Electronics on a flat tray slide about 250 mm into a tube of 138 mm bore, past the smooth land where the end cap's O-rings will seal. The tray is fixed at its rear; this part carries its front end in the bore. With the tube's axis as datum, the tray's underside lies 25 mm below, and two M3 screws come down through it, 38 mm to each side, reaching 7 mm past the underside. A leak probe, 24 × 12 mm, has to hang near the bottom of the tube on an M3 screw along the axis, 58 mm below it. In a 3 g snatch the front end presses with about 20 N. The inside is dry and may reach 60 °C. Sixty a year.

A scratch on the sealing land would leak, so what slides over it must be softer than anodised aluminium and run without grease. Acetal does both.

The runner is a 10 mm thick slice of a disc of 68.7 mm radius, 0.3 mm less than the bore. It therefore slides freely and carries the tray only 0.3 mm low. Its flat top meets the tray 25 mm below the axis. At 92 mm wide it leaves 8 mm of plastic outside each screw's centre, and its round foot, slightly more curved than the bore, flattens under the 20 N to a strip about 7 mm wide across its 10 mm thickness. That is about 0.3 MPa, which acetal bears easily.

The two tray screws have 9 mm of thread from above. The probe's thread goes right through, in the solid part below a 56 × 20 mm window. The outline is milled from plate and the threads are cut in a jig.

The model, in build123d:

```python
"""Tray runner. Carries the tray's nose in the tube's bore. The origin lies on the tube's axis, which runs along z; in the tube, y is up."""

from build123d import *

PORT, STARBOARD = -1, 1
SIDES = (PORT, STARBOARD)
UP = (0, 0, 1)
PITCH = {2: 0.4, 2.5: 0.45, 3: 0.5, 4: 0.7, 5: 0.8, 6: 1, 8: 1, 10: 1}
HULL_BORE_R = 69
TRAY_T = 3
TRAY_TOP = -22
RUNNER_T = 10
RUNNER_SCREWS = 38
RUNNER_HALF = 46
PROBE_Z = -58
HANGING = (Align.CENTER, Align.CENTER, Align.MAX)


def seat(at, way=UP, x_dir=None):
    """The place at a point, with z along way."""
    return Plane(at, x_dir=x_dir, z_dir=way).location


def bore(d, depth):
    Cylinder(d / 2, depth, align=HANGING, mode=Mode.SUBTRACT)


def drilled(d, depth):
    bore(d, depth)
    with Locations((0, 0, -depth)):
        Cone(0, d / 2, 0.3 * d, align=HANGING, mode=Mode.SUBTRACT)


def tapped(d, depth, run_out=3):
    """A blind thread, drilled so many pitches deeper."""
    bore(d, depth)
    drilled(d - PITCH[d], depth + run_out * PITCH[d])


TRAY_UNDER = TRAY_TOP - TRAY_T
RUNNER_THREADS = [(seat((s * RUNNER_SCREWS, TRAY_UNDER, 0), (0, 1, 0)), 3, 9) for s in SIDES] + [(Pos(0, PROBE_Z, RUNNER_T / 2), 3, RUNNER_T + 1.5)]

with BuildPart() as runner:
    with BuildSketch():
        Circle(HULL_BORE_R - 0.3)
        with Locations((0, TRAY_UNDER)):
            Rectangle(2 * RUNNER_HALF, HULL_BORE_R, align=(Align.CENTER, Align.MAX), mode=Mode.INTERSECT)
        with Locations((0, TRAY_UNDER - 16)):
            RectangleRounded(56, 20, 6, mode=Mode.SUBTRACT)
    extrude(amount=RUNNER_T / 2, both=True)
    for place, d, depth in RUNNER_THREADS:
        with Locations(place):
            tapped(d, depth)

result = runner.part
```
